Students start and stop a training station from its short end. The table there overhangs the trolley's posts, and the controls must not hide beneath it.

Measured from the middle between the two posts, x to the right, facing the panel:

- Posts: 30 mm wide, centred at x = ±160. Each has two M5 threads 60 mm apart in height, on seats 1 mm proud of the post.
- The table's edge is 104 mm in front of those seats. The control face must reach past it.
- Height available: up to the table's underside, 18 mm above the upper threads, and down to 60 mm below the lower ones.
- Four control units for 22 mm holes: emergency stop at x = −95, push buttons at −5, 45 and 95. Each needs 48 mm of depth behind the face and a space 30 × 38 mm.
- A struck stop button gives 100 N; the others, 30 N.
- 100 a year, in dry rooms.

A flat plate on the posts would sit 104 mm behind the table's edge. The panel is therefore folded to a hat: two flanges on the posts, two side walls and a face 114 mm in front of the seats, 10 mm past the edge. The hollow leaves ample room for the 48 mm contact blocks, and its open bottom lets their cables in.

Four bends in one laser-cut blank of DC01 make it without welding or tooling; the outer bends come first. It is 90 mm high, which leaves 3 mm under the table.

The sheet is 2 mm thick. Taking the face as simply supported by the side walls, 100 N on the stop button bends it by 3.9 N m. On the section left beside the 22.3 mm hole that is 3,900 / 45 = 87 MPa, below the steel's yield, with about 1 mm of give. Powder coating protects it from hands.

The part in build123d (millimetres):

```python
"""Control panel. y points up, from midway between the upper and lower threads; z points toward the student, from the back of the face, so the seats are at z = -112."""

from build123d import *

CLEAR = {2: 2.4, 3: 3.4, 4: 4.5, 5: 5.5, 8: 9, 10: 11}
PLATE_W = 350
POST = 30
POST_X = (PLATE_W - POST) / 2
PANEL_W = 346
PANEL_H = 90
PANEL_T = 2
PANEL_DEEP = 114
PANEL_HOLES = 60
BUTTON_HOLE, STOP_X, BUTTON_X = 22.3, -95, (95, 45, -5)  # holes for 22 mm control units
BAY_W = 286
BELOW = (Align.CENTER, Align.CENTER, Align.MAX)
CUT = Mode.SUBTRACT


def grid(a, b):
    """The corners of a centred rectangle."""
    return [(i * a / 2, j * b / 2) for i in (-1, 1) for j in (-1, 1)]


def drilled(d, depth):
    Cylinder(d / 2, depth, align=BELOW, mode=CUT)


def folded(points, t):
    """The section of a bent sheet, from the corners of its middle line; each bend has an inside radius of one thickness."""
    with BuildSketch() as section:
        with BuildLine() as middle:
            FilletPolyline(*points, radius=1.5 * t)
        trace(middle.line, line_width=t)
    return section.sketch


def hat(t, face, flanges):
    """The section of a sheet that spans the two posts: its face at one level, its two flanges at another."""
    x = (BAY_W - t) / 2
    return Plane.XZ * folded([(-PANEL_W / 2, flanges), (-x, flanges), (-x, face), (x, face), (x, flanges), (PANEL_W / 2, flanges)], t)


with BuildPart() as panel:
    extrude(hat(PANEL_T, PANEL_T / 2, 1.5 * PANEL_T - PANEL_DEEP), amount=PANEL_H / 2, both=True)
    with Locations(*[(x, 0, PANEL_T) for x in (STOP_X, *BUTTON_X)]):
        drilled(BUTTON_HOLE, PANEL_T)
    with Locations(*[(x, y, 2 * PANEL_T - PANEL_DEEP) for x, y in grid(2 * POST_X, PANEL_HOLES)]):
        drilled(CLEAR[5], PANEL_T)

result = panel.part
```
